A foot pedal drives this piece into a pump body to push oil to a lifting cylinder.

Measured from the body's rear face, inward positive:
- A well, 28 mm across, is 60 mm deep. A 16 mm reamed bore continues on the same axis to 106 mm.
- An oil way opens into that bore from 97.5 mm on. The seal must never reach it.
- Two links, 10.4 mm apart, push through a 10 mm pin. The pin's axis is at −36 mm at rest and moves inward by 23.65 mm. The links lean up to 4 degrees.
- The stroke must end on the body, not in the links.
- A return spring in the well, 27 mm outside and 22 mm inside, is 59 mm long at rest and bears on the well's floor.
- Seal: O-ring 12.5 × 2 mm with a 1.3 mm back-up ring.
- Oil reaches 205 bar.
- 200 a year, many strokes each day.

At 205 bar the 16 mm bore gives 201 mm² × 20.5 MPa = 4.1 kN. The leaning links add about 300 N sideways. I turn the piece in one, 123 mm long, from 42CrMo4, with the sealing end ground to 15.97 mm.

The rear end is milled to a 10 mm tang that fits between the links, with a reamed 10 mm hole. Next comes a 27.8 mm collar, which runs into the well and seats the spring. It has 0.2 mm of play there, and the ground end only 0.03 mm in its bore. So the collar takes the side force at the start of the stroke, but the bore takes most of it at the end. The pin is then 72 mm outside the bore and the ground end 40 mm inside, so 300 N presses the bore's mouth with less than 10 MPa, which oiled steel bears.

A 19.8 mm stem keeps the spring straight and also sets the stroke. It is 35.35 mm long, so its shoulder lands on the well's floor after exactly 23.65 mm. The spring is then 35.35 mm long.

The seal's groove is 4.1 mm wide and lies near the front. At rest it is 7 mm inside the bore. At full stroke it ends at 94.75 mm, 2.75 mm short of the oil way.

CAD program (OpenSCAD, mm):

```openscad
// Plunger. z runs inward from the tang's end, which at rest lies at -47 mm from the body's rear face.

$fn = 96;

WELL = 60;
PLUNGER_D = 16;
PEDAL_ARM = 33;
PEDAL_SWING = 42;
LEVER_T = 10;
LINK_HOLE = 10;
STROKE = -2 * PEDAL_ARM * cos(-90 - PEDAL_SWING / 2);
TANG_L = 23;
TANG_EYE = 11;
COLLAR_L = 25;
SPRING_SEAT_L = WELL - 1 - STROKE;
CHAMFER = 0.5;
eps = 0.01;

module tang() {
    r = 20 / 2;
    intersection() {
        rotate_extrude()
            polygon([
                [0, 0], [r - CHAMFER, 0], [r, CHAMFER],
                [r, TANG_L + eps], [0, TANG_L + eps]
            ]);
        translate([-30 / 2, -LEVER_T / 2, -1])
            cube([30, LEVER_T, TANG_L + 2]);
    }
}

module collar() {
    r = 27.8 / 2;
    translate([0, 0, TANG_L])
        rotate_extrude()
            polygon([
                [0, 0], [r - CHAMFER, 0], [r, CHAMFER],
                [r, COLLAR_L - CHAMFER], [r - CHAMFER, COLLAR_L], [0, COLLAR_L]
            ]);
}

// Cylinder with its top edge chamfered, sunk by eps into the part below
module stepped_on(d, l) {
    r = d / 2;
    rotate_extrude()
        polygon([
            [0, -eps], [r, -eps], [r, l - CHAMFER],
            [r - CHAMFER, l], [0, l]
        ]);
}

module spring_seat() {
    translate([0, 0, TANG_L + COLLAR_L])
        stepped_on(19.8, SPRING_SEAT_L);
}

module rod() {
    translate([0, 0, TANG_L + COLLAR_L + SPRING_SEAT_L])
        stepped_on(PLUNGER_D - 0.03, STROKE + 16);
}

module groove() {
    translate([0, 0, 114])
        difference() {
            cylinder(r = PLUNGER_D, h = 4.1);
            translate([0, 0, -eps])
                cylinder(d = 12.7, h = 4.1 + 2 * eps);
        }
}

module link_hole() {
    translate([0, 0, TANG_EYE])
        rotate([90, 0, 0])
            cylinder(d = LINK_HOLE, h = 2 * LEVER_T, center = true);
}

module plunger() {
    difference() {
        union() {
            tang();
            collar();
            spring_seat();
            rod();
        }
        groove();
        link_hole();
    }
}

plunger();
```
